On a folding drone arm, a hand-turned locking sleeve slides along a 30 mm tube. An O-ring must drag on the tube, so the sleeve neither wanders when parked nor shakes loose when locked. This part holds the O-ring at the sleeve's end.
- The sleeve's flat end is 45.7 mm across, with a 31.2 mm bore.
- It has three holes for 2.2 x 6.5 mm pan-head tapping screws, equally spaced at 20 mm radius and 6 mm deep. The heads are 4.2 mm across.
- O-ring: 30 mm inside, 2 mm cord.
- A gloved hand grips the sleeve and may slide over this end.
- The O-ring must be replaceable.
- Grit, fertiliser and sun; 12,000 a year.

The sleeve's end face can serve as one wall of the O-ring's groove. Then the ring needs only an open step, which moulds without a slide, and taking out three screws frees the O-ring.

The step is 16.7 mm in radius, so the 2 mm cord has 1.7 mm of room over the tube: 15 per cent squeeze, enough to drag without locking. It is 2.4 mm long, which lets the cord spread. Beyond it a 1.6 mm shoulder runs 0.25 mm clear of the tube.

Glass-filled nylon suits the screws and the weather. The ring is 4 mm thick and about 46 mm across, with a 2 mm radius on the outer edge for the glove. The screw heads sit in notches at half that thickness, open to the outside. From there the screws reach 4.5 mm into the sleeve, short of the bottom of its holes.

The model, in build123d:

```python
"""Sleeve ring."""

import math
from build123d import *

TUBE_D = 30
TUBE_R = TUBE_D / 2
SLEEVE_R = 23.2
RING_L, RING_SCREW_R, RING_SCREWS, RING_SEAT = 4, 20, 3, 2
ORING_GROOVE = (16.7, 2.4)
BASE = (Align.CENTER, Align.CENTER, Align.MIN)


def outline(points, plane=Plane.XY, radius=0):
    with BuildSketch(plane) as sketch:
        with BuildLine():
            Polyline(*points, close=True)
        make_face()
        if radius:
            fillet(sketch.vertices(), radius)
    return sketch.sketch


def pin(d, length, at, along, tip=None):
    """A cylinder from a point along a direction; with tip, a cone to that diameter."""
    plane = Plane(at, z_dir=along)
    return Solid.make_cylinder(d / 2, length, plane) if tip is None else Solid.make_cone(d / 2, tip / 2, length, plane)


RING_HOLES = [(RING_SCREW_R * math.cos(a), RING_SCREW_R * math.sin(a)) for a in (math.radians(60 + 360 / RING_SCREWS * k) for k in range(RING_SCREWS))]

bore, (groove_r, groove_l) = TUBE_R + 0.25, ORING_GROOVE
with BuildPart() as ring:
    Cone(SLEEVE_R, SLEEVE_R - 0.1, RING_L, align=BASE)
    fillet(ring.edges().sort_by(Axis.Z)[-1], 2)
    revolve(outline([(0, 0), (groove_r, 0), (groove_r, groove_l), (bore, groove_l), (bore, RING_L - 0.4), (bore + 0.4, RING_L), (0, RING_L)], Plane.XZ), Axis.Z, mode=Mode.SUBTRACT)
    with BuildSketch(Plane.XY.offset(RING_SEAT)):  # notches for the screws' heads
        with PolarLocations(RING_SCREW_R + 3, RING_SCREWS, 60):
            SlotCenterToCenter(6, 4.6)
    extrude(amount=RING_L, mode=Mode.SUBTRACT)
    add([pin(2.4, RING_L, (x, y, 0), (0, 0, 1)) for x, y in RING_HOLES], mode=Mode.SUBTRACT)

result = ring.part
```
